One of two broad walls of the hollow column in a cheap flat-pack dining table base. Heights are from its foot, distances out from its centreline, in mm.

- Column 510 wide, 751 high. A 15 thick strip closes each end, centred 247.5 out. Its screws (3.5 × 40, 7 heads, under stick-on covers) pass through the panel at heights 75.5, 375.5 and 675.5; its 8 mm dowels stand out 10 at 225.5 and 525.5.
- Outside, on the centreline: a brace's dowels, the same size, at 340 and 436.
- Outside, at the foot: a rail, held by two 4.5 × 50 screws from inside (9 heads), 16 out, 12.5 up.
- On top: a board whose 3.5 screws enter 25.5 at 160 out. 8 × 25 dowels, 10 of each in that board, at 192 out. All 7.5 from the inner face.
- Below: two glides, 50 × 12, with 6 mm pegs 10 long, 32 apart.
- At worst 800 N down.
- 6,000 a year.

Strength is no issue: 800 N on a single 50 × 12 mm glide, less its peg holes, is 1.5 MPa. The holes decide the thickness. Screws and dowels enter the top edge 7.5 mm from the inner face, so a 15 mm board puts them in its middle, with 3.5 mm beside each 8 mm socket. Face sockets 11 deep take the 10 mm dowel ends and leave a 4 mm skin.

I use painted MDF, trimmed on the router. The outer face's edges are rounded to 1 mm for knees and shoes. After painting, both faces are drilled and the ends bored in a jig.

Countersinks match the screw heads, so the covers lie flat. Top pilots are 2.5 × 20; the screw's point cuts the last 5.5 mm. The top sockets are 16 deep for 15 mm of dowel.

The glides sit 228 out, which brings their ends to 253, just inside the panel, for the widest stance. The pattern is symmetrical about the centreline, so one piece serves both sides.

The part in CadQuery (millimetres):

```python
"""Side panel. Broad wall of the column; its inner face is x = 0."""

import cadquery as cq

THIN, THICK = 15, 25
COLUMN_W, COLUMN_H = 510, 751
SLAT_L = COLUMN_H - THICK
EDGE_R = 1  # on the edges that knees and shoes meet
LONG_D = 4.5
SHORT_D = 3.5
DOWEL_D = 8
PEG_D = 6
PEG_PITCH = 32
LONG_CLEAR = 5
LONG_SINK = 2 * LONG_D
SHORT_CLEAR, SHORT_PILOT, SHORT_SINK = 4, 2.5, 2 * SHORT_D
SHORT_PILOT_DEPTH = 20
SINK_ANGLE = 90
FACE_SOCKET, EDGE_SOCKET = 11, 16
PEG_DEPTH = 12
PAIR = 32  # between the two screws in the end of the rail
COLUMN_SCREW_Y = 160
COLUMN_DOWEL_Y, COLUMN_GLIDE_Y = 192, 228
STRIP_SCREW_PITCH, BLOCK_DOWEL_PITCH = 300, 96
STRIP_Y = (COLUMN_W - THIN) / 2
BLOCK_Z = THICK + SLAT_L / 2  # above the column's foot: the middle of the brace, halfway between the rail and the top board
STRIP_SCREW_ZS = [COLUMN_H / 2 + i * STRIP_SCREW_PITCH for i in (-1, 0, 1)]
STRIP_DOWEL_ZS = [(COLUMN_H + i * STRIP_SCREW_PITCH) / 2 for i in (-1, 1)]

# Workplanes on the faces of the board, each with its normal out of the board
OUTER = cq.Workplane("YZ", origin=(THIN, 0, 0))  # local (y, z)
INNER = cq.Workplane("ZY")  # local (z, y)
TOP = cq.Workplane("XY", origin=(0, 0, COLUMN_H))  # local (x, y)
FOOT = cq.Workplane("YX")  # local (y, x)


def both(offset, middle=0):
    return [middle - offset, middle + offset]


def spots(us, vs):
    """A grid of hole mouths on one face, in the local coordinates of its workplane."""
    return [(u, v) for u in us for v in vs]


SIDE_STRIP_SCREWS = spots(both(STRIP_Y), STRIP_SCREW_ZS)
SIDE_BLOCK_SOCKETS = spots([0], both(BLOCK_DOWEL_PITCH / 2, BLOCK_Z))
SIDE_STRIP_SOCKETS = spots(STRIP_DOWEL_ZS, both(STRIP_Y))
SIDE_RAIL_SCREWS = spots([THICK / 2], both(PAIR / 2))
SIDE_TOP_SOCKETS = spots([THIN / 2], both(COLUMN_DOWEL_Y))
SIDE_TOP_PILOTS = spots([THIN / 2], both(COLUMN_SCREW_Y))
SIDE_PEG_HOLES = spots([y for glide in both(COLUMN_GLIDE_Y) for y in both(PEG_PITCH / 2, glide)], [THIN / 2])

panel = (
    cq.Workplane("XY")
    .box(THIN, COLUMN_W, COLUMN_H, centered=(False, True, False))
    .faces(">X")
    .edges()
    .fillet(EDGE_R)
)
panel = (
    panel.copyWorkplane(OUTER)
    .pushPoints(SIDE_STRIP_SCREWS)
    .cskHole(SHORT_CLEAR, SHORT_SINK, SINK_ANGLE)
    .copyWorkplane(INNER)
    .pushPoints(SIDE_RAIL_SCREWS)
    .cskHole(LONG_CLEAR, LONG_SINK, SINK_ANGLE)
)
panel = (
    panel.copyWorkplane(INNER)
    .pushPoints(SIDE_STRIP_SOCKETS)
    .hole(DOWEL_D, FACE_SOCKET)
    .copyWorkplane(OUTER)
    .pushPoints(SIDE_BLOCK_SOCKETS)
    .hole(DOWEL_D, FACE_SOCKET)
)
panel = (
    panel.copyWorkplane(TOP)
    .pushPoints(SIDE_TOP_SOCKETS)
    .hole(DOWEL_D, EDGE_SOCKET)
    .copyWorkplane(TOP)
    .pushPoints(SIDE_TOP_PILOTS)
    .hole(SHORT_PILOT, SHORT_PILOT_DEPTH)
    .copyWorkplane(FOOT)
    .pushPoints(SIDE_PEG_HOLES)
    .hole(PEG_D, PEG_DEPTH)
)

result = panel
```
